The outer post of a rover's sail frame is made of two 16 mm tubes in line, which must part at a joint between them. Design one half of that joint; two identical halves meet face to face. From the meeting plane, the tube's end lies at 15 mm and an M3 cross bolt at 40 mm, its head and nut bearing on faces 20 mm apart. Two M3 by 18 bolts, parallel to the tube and 34 mm apart on a line square to the cross bolt, hold the halves together. Wind puts up to 5 N across the far end of the upper tube, 528 mm away, square to the line through those two bolts. Sand and water must be able to drain through. Eight are needed a year, for outdoor use in strong sun.

The load bends the joint with 5 × 0.528 = 2.6 N·m. A round flange of 42 mm, bevelled by 0.6 mm where the halves meet, gives the two bolts a lever of 20.4 mm to the face's edge, so they share about 129 N, which is little for M3.

At eight a year the piece is printed, in ASA for the sun. It stands on its flange, which keeps the bore round but sets the bending across the layers. The 24 mm barrel is weakest at the cross bolt, where its hole and spot faces leave a section modulus of about 730 mm³. There 5 × 0.488 = 2.4 N·m gives 3.3 MPa, against some 15 MPa across layers.

The socket is 39 mm deep with a conical floor that stops the tube, and a 13 mm drain runs on through the flange. Spot faces seat the cross bolt's head and nut. Pockets of 9.6 mm beside the barrel let the flange bolts in and leave 6 mm under their heads. The flange tapers into the barrel, but only above a straight edge of 6 mm, so the seats run out to its full radius of 21 mm and the heads, which reach 19.75 mm, bear all round. With a taper from 4 mm up, the seats would end 18.4 mm from the axis: over a quarter of each head and nut would have nothing under it, and tightening would bend the bolt.

CAD program (FreeCAD, mm):

```python
"""Upright sleeve. A flanged socket; two are bolted back to back in each outer upright."""

import FreeCAD as App
import Part
from FreeCAD import Vector

SOCKET_BORE = 16.3
SOCKET_FLATS = 20
TUBE_HOLE = 25  # from a tube's end to its cross bolt
DRAIN_D = 13  # lets sand out of the sockets
LEAD_IN, SEAM = 0.5, 0.6
M3_HOLE = 3.4
EAR_T = 6
SLEEVE_D = 24
SLEEVE_L = 108
SLEEVE_SEAT = 15
SLEEVE_BULGE = 42
SLEEVE_BOLT = 17
X, Y, Z = Vector(1, 0, 0), Vector(0, 1, 0), Vector(0, 0, 1)


def turned(*profile):
    """A solid of revolution about z from (radius, height) corners."""
    points = [Vector(radius, 0, height) for radius, height in profile]
    face = Part.Face(Part.makePolygon(points + points[:1]))
    return face.revolve(Vector(0, 0, 0), Z, 360)


r, end, bulge = SLEEVE_D / 2, SLEEVE_L / 2, SLEEVE_BULGE / 2
socket, drain = SOCKET_BORE / 2, DRAIN_D / 2
sleeve = turned(
    (drain, 0),
    (bulge - SEAM, 0),
    (bulge, SEAM),
    (bulge, EAR_T),  # straight up to the bolts' seats, so their heads bear all round
    (r, 11),
    (r, end),
    (socket + LEAD_IN, end),
    (socket, end - LEAD_IN),
    (socket, SLEEVE_SEAT),
    (drain, SLEEVE_SEAT - (socket - drain)),
)

# the cross bolt's hole between two spot faces
bolt = Z * (SLEEVE_SEAT + TUBE_HOLE)
for side in (Y, -Y):
    seat = bolt + side * (SOCKET_FLATS / 2)
    sleeve = sleeve.cut(Part.makeCylinder(5, SLEEVE_D, seat, side))
sleeve = sleeve.cut(Part.makeCylinder(M3_HOLE / 2, SOCKET_FLATS, bolt - Y * (SOCKET_FLATS / 2), Y))

for x in (-SLEEVE_BOLT, SLEEVE_BOLT):
    sleeve = sleeve.cut(Part.makeCylinder(4.8, end, Vector(x, 0, EAR_T)))
    sleeve = sleeve.cut(Part.makeCylinder(M3_HOLE / 2, end, Vector(x, 0, -EAR_T)))

result = sleeve.removeSplitter()
Part.show(result)
```
